Foot of a welding robot; 400 a year. Datum: foot face z 0, turning axis, +x to the sockets.

- Pedestal: five M16 on 450 at 60 to 300°; 12 mm pins at 90°, 270°.
- Reducer output, z 275: spigot 176 × 4, eight M12 on 130 from 0°, pin 10 at radius 65, −22.5°. Grease leaves opposite, to outside. Cable bore 62.
- Socket panel, x 229: M5 at y ±36, ±108, z 35, 189.
- Skirt, bore 326, from z 219: M4, z 227, at −20, 100, 220°.
- Gauge, z 217: M8 (205, ±12), pins 6 (218, ±16).
- Earth rail, underside seat z 198: M6 (112, −116), (112, 20).
- Stop runner: radius 114 to 146, z 240 to 276, ±85° about 180°; cover above, M6 every 18° at radius 107.
- Board 130 × 84 inside the −75° wall, six M3.
- Cable clips: M6 (145, 35), (0, 135).
- Tilt 2,600 N m.

This piece stands still, so weight matters less than stiffness and a cheap complex shape: cast iron, sand cast round one core. The room is open below, which lets the core stand there and gives a hand access to the reducer screws.

Side walls are 10 mm and the roof 14 mm, with 1.5° draft. A 16 mm foot flange, 520 across, spreads the tilting load. A neck about 200 across rises to the reducer, whose eight screws clamp a 20 mm plate.

Grease drops through a port in the hub and leaves by a gallery 75 mm below the hub's face. It is drilled in a cast rib, so no grease reaches the wiring.

A thick pad round the neck carries the stop groove, which is milled together with the hub. Earth bosses are faced and left unpainted for contact. The socket wall has a large window, and the board's screws pass through plain 3.4 mm holes in the side wall.

CAD program (CadQuery, mm):

```python
"""Base."""

import math
import cadquery as cq

A1, A2, A3, A4, A5, A6 = -108, -21, 61, 20, 90, 40  # from zero: link upright, forearm level, sockets behind
RANGES = {"A1": (A1, -185, 185), "A2": (A2, -55, 115), "A3": (A3, -210, 70), "A4": (A4, -350, 350), "A5": (A5, -130, 130), "A6": (A6, -350, 350)}
DRAFT, DRILL_POINT = 1.5, 118
PITCH = {3: 0.5, 4: 0.7, 5: 0.8, 6: 1, 8: 1.25, 10: 1.5, 12: 1.75, 16: 2}
CLEAR = {3: 3.4, 4: 4.5, 5: 5.5, 6: 6.6, 8: 9, 10: 11, 12: 13.5, 16: 17.5}
SLIP = 0.04
TIGHT = 0.03
OVERRUN = 2  # degrees from the end of an axis's range to its buffer
PORT = 8
DRAIN, DRAIN_PITCH, DRAIN_PLUG, GALLERY_RIB = 12, 1.5, 10, 11.5  # the main reducers' outlets: plugs DIN 906, and half the width of the ribs that their galleries are drilled in
CLOCK_DOWEL = (6, 16)  # it clocks each joint that a zero mark depends on


def polar(r, degrees):
    return r * math.cos(math.radians(degrees)), r * math.sin(math.radians(degrees))


def level(z):
    return cq.Workplane("XY", origin=(0, 0, z))


def run_out(d):
    """How far a tap drill goes beyond the thread."""
    return 2 * PITCH[d]


def drilled(workplane, points, d, depth):
    """Cutters for plain holes; a negative depth goes against the workplane's normal."""
    return workplane.pushPoints(points).circle(d / 2).extrude(depth)


def tapped(workplane, points, d, depth):
    """Cutters for threaded holes, with the tap drill's run-out."""
    core = drilled(workplane, points, d - PITCH[d], depth + math.copysign(run_out(d), depth))
    return drilled(workplane, points, d, depth).union(core)


def blind(at, into, d, depth):
    """Cutter for a deep hole that ends in the drill's point."""
    at, into = cq.Vector(*at), cq.Vector(*into)
    point = d / 2 / math.tan(math.radians(DRILL_POINT / 2))
    tip = cq.Solid.makeCone(d / 2, 0, point, at + into * depth, into)
    return cq.Workplane(obj=cq.Solid.makeCylinder(d / 2, depth, at, into)).union(cq.Workplane(obj=tip))


def tangent(a, b):
    """The outward normal, in degrees, of the line that runs from circle a to circle b."""
    return math.degrees(math.atan2(b[1] - a[1], b[0] - a[0]) - math.acos((a[2] - b[2]) / math.dist(a[:2], b[:2])))


def outline(workplane, circles, inset=0):
    """A band laid anticlockwise round circles (x, y, radius)."""

    def on(c, angle):
        x, y = polar(c[2] - inset, angle)
        return c[0] + x, c[1] + y

    count = len(circles)
    for k, circle in enumerate(circles):
        come, go = tangent(circles[k - 1], circle), tangent(circle, circles[(k + 1) % count])
        turn = (go - come) % 360
        start = on(circle, come)
        workplane = workplane.lineTo(*start) if k else workplane.moveTo(*start)
        workplane = workplane.threePointArc(on(circle, come + turn / 2), on(circle, go))
    return workplane.close()


def oblong(x0, y0, x1, y1, r):
    return [(x0 + r, y0 + r, r), (x1 - r, y0 + r, r), (x1 - r, y1 - r, r), (x0 + r, y1 - r, r)]


def sector(workplane, inner, outer, middle, half, corner=0):
    """The part of a ring that lies so many degrees to each side of an angle."""

    def on(r, k):
        return polar(r, middle + k * half)

    profile = (
        workplane.moveTo(*on(outer, -1))
        .threePointArc(on(outer, 0), on(outer, 1))
        .lineTo(*on(inner, 1))
        .threePointArc(on(inner, 0), on(inner, -1))
        .close()
    )
    if not corner:
        return profile
    wire = profile.val()
    return cq.Workplane(workplane.plane).add(wire.fillet2D(corner, wire.Vertices())).toPending()


FOOT_PCD = 450
FOOT_D = 520
FOOT_THICK = 16
FOOT_PIN_D = 12
FOOT_BOLTS, FOOT_PINS = [polar(FOOT_PCD / 2, 60 * k) for k in range(1, 6)], [polar(FOOT_PCD / 2, a) for a in (90, 270)]
OUTPUT_FACE = 115
OUTPUT_D = 176
OUTPUT_PCD = 130
OUTPUT_RECESS = 4
OUTPUT_LEAD = 0.8
OUTPUT_SCREWS = [polar(OUTPUT_PCD / 2, 45 * k) for k in range(8)]
HUB_PLATE = 20
SLEEVE_BORE = 62
SQUEEZED = 0.8
OUTPUT_DOWEL, MAIN_DOWEL_AT, PORT_RING = (10, 20), polar(OUTPUT_PCD / 2, -22.5), (11, 1.5)
PORT_ANGLE = 157.5  # opposite the dowel
PORT_AT = polar(OUTPUT_PCD / 2, PORT_ANGLE)

A1_MOTOR_FACE = 390
BASE_TOP, BASE_WALL, BASE_ROOF, BASE_SEAT = 215, 10, 14, A1_MOTOR_FACE - OUTPUT_FACE
BASE_PLAN = [(0, 0, 190), (225, -125, 12), (225, 125, 12)]
BASE_SIDE = tangent(*BASE_PLAN[:2])
BASE_ROOM_CORNER = cq.Vector(*BASE_PLAN[1][:2]) - cq.Vector(*polar(BASE_WALL, BASE_SIDE)) - cq.Vector(*polar(18, BASE_SIDE + 90))
BASE_ROOM = [(0, 0, BASE_PLAN[0][2] - BASE_WALL), (BASE_ROOM_CORNER.x, BASE_ROOM_CORNER.y, 12), (BASE_ROOM_CORNER.x, -BASE_ROOM_CORNER.y, 12)]
BASE_NECK = 200
SKIRT_D = 326
SKIRT_FROM = BASE_TOP + 4
SKIRT_SEAT = 16
SKIRT_SCREWS = (-20, 100, 220)
SKIRT_SPIGOT = SKIRT_D - 0.6
PANEL_FACE = cq.Plane.named("YZ", origin=(229, 0, 112))
PANEL_PLAN = oblong(-120, -85, 120, 85, 11)
PANEL_WINDOW = oblong(-104, -68, 104, 68, 12)
PANEL_SCREWS = [(y, z) for y in (-108, -36, 36, 108) for z in (-77, 77)]
BOARD_WALL = (
    cq.Location((0, 0, 0), (0, 0, 1), BASE_SIDE)
    * cq.Location((BASE_PLAN[0][2], 0, 0), (0, 1, 0), -DRAFT)
    * cq.Location((0, 112, 104), (0, 1, 0), -90)
)  # on the outside, looking in
BOARD_SCREWS = [(x, y) for x in (-36, 36) for y in (-32, 0, 32)]
GAUGE_SEAT = BASE_TOP + 2
GAUGE_SCREWS = [(205, -12), (205, 12)]
GAUGE_DOWELS = [(218, -16), (218, 16)]
EARTH_BOSS = 3
EARTH_FACING = 2
RAIL_ROOF = BASE_TOP - BASE_ROOF
RAIL_SCREWS = [(112, -48 - 68), (112, -48 + 68)]
CLIP_POSTS = [(145, 35), (0, 135)]
BASE_GALLERY = (75, 185)  # under the hub's face, and the wall's radius there
TRACK_R, TRACK_WIDE, TRACK_FLOOR, TRACK_TOP, TRACK_CORNER, TRACK_AT, TRACK_BUFFER = 130, 32, 240, 276, 10.5, 180, 80
TRACK_PAD, TRACK_PAD_HALF, TRACK_COVER, TRACK_SCREW_R = (101, 161), 100, 8, 107
TRACK_PAD_CORNER = 4
RUNNER_HALF = 25
TOOTH_HALF = 8
A1_DOG_HALF = 10
RUNNER_SWING = RANGES["A1"][2] + OVERRUN + A1_DOG_HALF + TOOTH_HALF - TRACK_AT
TRACK_WALLS, TRACK_HALF = (TRACK_R - TRACK_WIDE / 2, TRACK_R + TRACK_WIDE / 2), RUNNER_SWING + RUNNER_HALF + math.degrees(TRACK_BUFFER / TRACK_R)
TRACK_SCREWS = [polar(TRACK_SCREW_R, TRACK_AT + 18 * k) for k in range(-5, 6)]


def base_room():
    room = outline(cq.Workplane("XY"), BASE_ROOM).extrude(RAIL_ROOF, taper=DRAFT).faces(">Z").edges().fillet(6)
    dome = (
        level(RAIL_ROOF)
        .circle((BASE_NECK - 26) / 2)
        .extrude(BASE_SEAT - HUB_PLATE - 2 - RAIL_ROOF, taper=2)
        .faces(">Z")
        .edges()
        .fillet(6)
    )
    window = outline(cq.Workplane(PANEL_FACE), PANEL_WINDOW).extrude(-20)
    panel = outline(cq.Workplane(PANEL_FACE), PANEL_PLAN, -1.5).extrude(10)

    # Earth screws stand on bosses that are faced and kept free of paint
    boss = EARTH_BOSS + EARTH_FACING
    bosses = drilled(level(RAIL_ROOF - boss), RAIL_SCREWS, 20, boss)

    # The rib that the grease gallery is drilled in
    deep, rim = BASE_GALLERY
    length = rim - OUTPUT_PCD / 2 + GALLERY_RIB
    rib = (
        cq.Workplane(cq.Plane(origin=(*PORT_AT, BASE_SEAT), xDir=(*polar(1, PORT_ANGLE), 0), normal=(0, 0, -1)))
        .center(length / 2, 0)
        .slot2D(length + 2 * GALLERY_RIB, 2 * GALLERY_RIB)
        .extrude(deep + GALLERY_RIB, taper=1)
    )
    return room.union(dome).union(window).union(panel).cut(bosses).cut(rib)


def track_pad_outline(z, inset=0):
    """The track pad's outline at a height; its sides run on to a point inside the neck."""
    outer, corner = TRACK_PAD[1], TRACK_PAD_CORNER
    lean = math.degrees(math.asin(corner / (outer - corner)))

    def on(side, turn):
        end = TRACK_AT + side * TRACK_PAD_HALF
        x, y = polar(outer - corner, end - side * lean)
        dx, dy = polar(corner - inset, end + side * turn)
        return x + dx, y + dy

    return (
        level(z)
        .moveTo(*polar(inset / math.sin(math.radians(TRACK_PAD_HALF)), TRACK_AT))
        .lineTo(*on(-1, 90))
        .threePointArc(on(-1, 45 - lean / 2), on(-1, -lean))
        .threePointArc(polar(outer - inset, TRACK_AT), on(1, -lean))
        .threePointArc(on(1, 45 - lean / 2), on(1, 90))
        .close()
        .val()
    )


def track_pad():
    low, high = SKIRT_FROM + SKIRT_SEAT, BASE_SEAT + OUTPUT_RECESS
    inset = (high - low) * math.tan(math.radians(DRAFT))
    return cq.Workplane(obj=cq.Solid.makeLoft([track_pad_outline(low), track_pad_outline(high, inset)], True))


def base_skin():
    ledge = SKIRT_FROM + SKIRT_SEAT
    return (
        outline(cq.Workplane("XY"), BASE_PLAN)
        .extrude(BASE_TOP, taper=DRAFT)
        .faces(">Z")
        .edges()
        .fillet(5)
        .union(level(0).circle(FOOT_D / 2).extrude(FOOT_THICK, taper=DRAFT))
        .union(level(BASE_TOP).circle((SKIRT_D + 10) / 2).extrude(SKIRT_FROM - BASE_TOP, taper=DRAFT))
        .union(level(BASE_TOP).circle(SKIRT_SPIGOT / 2).extrude(ledge - BASE_TOP))
        .union(level(BASE_TOP).circle(BASE_NECK / 2).extrude(BASE_SEAT + OUTPUT_RECESS - BASE_TOP, taper=DRAFT))
        .edges("%CIRCLE")
        .filter(lambda e: abs(e.Center().z - ledge) < 0.01 and e.radius() < BASE_NECK / 2)
        .fillet(6)
        .union(outline(level(BASE_TOP), oblong(186, -26, 224, 26, 6)).extrude(GAUGE_SEAT - BASE_TOP, taper=DRAFT))
        .union(track_pad())
    )


base = (
    base_skin()
    .cut(base_room())
    .cut(sector(level(TRACK_TOP), *TRACK_PAD, TRACK_AT, TRACK_PAD_HALF).extrude(TRACK_COVER))
    .cut(sector(level(TRACK_FLOOR), *TRACK_WALLS, TRACK_AT, TRACK_HALF, TRACK_CORNER).extrude(TRACK_TOP - TRACK_FLOOR))
)

# Foot
base = (
    base.cut(drilled(level(0), FOOT_BOLTS, CLEAR[16], FOOT_THICK))
    .cut(drilled(level(FOOT_THICK), FOOT_BOLTS, 34, -1))
    .cut(drilled(level(0), FOOT_PINS, FOOT_PIN_D + 0.1, FOOT_THICK))
)

# Output's seat
recess_top = BASE_SEAT + OUTPUT_RECESS
recess = (
    cq.Workplane("XZ")
    .polyline([
        (0, BASE_SEAT),
        (OUTPUT_D / 2, BASE_SEAT),
        (OUTPUT_D / 2, recess_top - OUTPUT_LEAD),
        (OUTPUT_D / 2 + OUTPUT_LEAD, recess_top),
        (0, recess_top),
    ])
    .close()
    .revolve(360, (0, 0, 0), (0, 1, 0))
)
base = (
    base.cut(recess)
    .cut(drilled(level(BASE_SEAT), [(0, 0)], SLEEVE_BORE + 4, -(HUB_PLATE + 2)))
    .cut(drilled(level(BASE_SEAT), OUTPUT_SCREWS, CLEAR[12], -(HUB_PLATE + 2)))
    .cut(drilled(level(BASE_SEAT - HUB_PLATE - 2), OUTPUT_SCREWS, 22, 2))
    .cut(drilled(level(BASE_SEAT), [MAIN_DOWEL_AT], OUTPUT_DOWEL[0] + SLIP, -(HUB_PLATE + 2)))
)

# Grease port opposite the dowel; a gallery takes the old grease out to a plug in the casting's rim
deep, rim = BASE_GALLERY
bore, cord = PORT_RING
radial = (*polar(1, PORT_ANGLE), 0)
mouth = (*polar(rim, PORT_ANGLE), BASE_SEAT - deep)
outlet = cq.Workplane(cq.Plane(origin=mouth, xDir=(0, 0, 1), normal=radial))
base = (
    base.cut(drilled(level(BASE_SEAT), [PORT_AT], bore + 2 * cord, -SQUEEZED * cord))
    .cut(blind((*PORT_AT, BASE_SEAT), (0, 0, -1), PORT, deep))
    .cut(blind(mouth, (-radial[0], -radial[1], 0), DRAIN - DRAIN_PITCH, rim - OUTPUT_PCD / 2))
    .cut(drilled(outlet, [(0, 0)], DRAIN, -(DRAIN_PLUG + 2)))
)

# Gauge, panel, board, clips, track and earth
base = (
    base.cut(tapped(level(GAUGE_SEAT), GAUGE_SCREWS, 8, -10))
    .cut(drilled(level(GAUGE_SEAT), GAUGE_DOWELS, CLOCK_DOWEL[0] - TIGHT / 2, -CLOCK_DOWEL[1] / 2))
    .cut(tapped(cq.Workplane(PANEL_FACE), PANEL_SCREWS, 5, -8.5))
    .cut(drilled(cq.Workplane(cq.Plane(BOARD_WALL)), BOARD_SCREWS, CLEAR[3], BASE_WALL + 1))
    .cut(tapped(level(RAIL_ROOF), CLIP_POSTS, 6, 11))
    .cut(tapped(level(TRACK_TOP), TRACK_SCREWS, 6, -14))
    .cut(drilled(level(RAIL_ROOF - EARTH_BOSS - EARTH_FACING), RAIL_SCREWS, 24, EARTH_FACING))
    .cut(tapped(level(RAIL_ROOF - EARTH_BOSS), RAIL_SCREWS, 6, 13))
)

# Skirt screws
for a in SKIRT_SCREWS:
    seat = cq.Plane(origin=(*polar(SKIRT_D / 2, a), SKIRT_FROM + SKIRT_SEAT / 2), xDir=(0, 0, 1), normal=(*polar(1, a), 0))
    base = base.cut(tapped(cq.Workplane(seat), [(0, 0)], 4, -9))

result = base
```
